Beside the row of fans in a 1U server, a gap at each side lets air run back to the inlet. Design one piece that closes either gap; we need 40,000 a year.

Take x from the middle of the piece, y from its front face and z from the server's underside. The fan module ends at x = −13.5 on one side of the server and +13.5 on the other; the side wall stands 14.5 from the middle, opposite. The floor's top is at z = 1 and the cover's underside at z = 41.8.

Up to six cables of at most 4.5 mm run through from front to rear, at x = ±4.5 and z = 30.55, 35.05 and 39.55. They are laid in from above. A flat foam seal, 3 mm thick, is glued on the rear face down to the floor and closes round them. The fans make up to 1,300 Pa. The floor ahead is free.

The load is small: 1,300 Pa on a 28 x 41 mm gap is 1.5 N. An angle of 1 mm galvanised steel from a progressive die is ample, and its foot can be spot-welded to a steel floor.

The foot points forwards, so the rear face stays flat for the foam. At 26 mm wide, the piece clears the fan module by 0.5 mm and the side wall by 1.5 mm. It is symmetrical, so the same one serves left and right. It ends 0.3 mm under the cover.

The cables come from above, so their opening is a notch and not a hole. It is 17 mm wide and starts at z = 26.05. That leaves 1.75 mm beside the cables and 2.25 mm below the lowest, so they touch foam and not a cut edge. A 4.5 mm leg stays on each side to carry the seal.

The model, in CadQuery:

```python
"""Bulkhead."""

import cadquery as cq

HEIGHT = 42.8
T, BEND = 1, 1.2  # sheet, inside bend radius
CEILING = HEIGHT - T
BULKHEAD_W = 26
CABLE_D = 4.5
CABLE_WAYS = [(x, CEILING - k * CABLE_D) for x in (-4.5, 4.5) for k in (2.5, 1.5, 0.5)]

wall = (
    cq.Workplane("YZ", origin=(-BULKHEAD_W / 2, 0, 0))
    .polyline([
        (-13, T),
        (T, T),
        (T, CEILING - 0.3),
        (0, CEILING - 0.3),
        (0, 2 * T),
        (-13, 2 * T),
    ])
    .close()
    .extrude(BULKHEAD_W)
)
wall = wall.edges(cq.selectors.NearestToPointSelector((0, T, T))).fillet(BEND + T)
wall = wall.edges(cq.selectors.NearestToPointSelector((0, 0, 2 * T))).fillet(BEND)

bottom, top = CABLE_WAYS[0][1] - CABLE_D, HEIGHT + 2
opening = (
    cq.Workplane("XZ", origin=(0, T, 0))
    .center(0, (bottom + top) / 2)
    .rect(17, top - bottom)
    .extrude(T)
    .edges("|Y")
    .fillet(2)
)

result = wall.cut(opening)
```
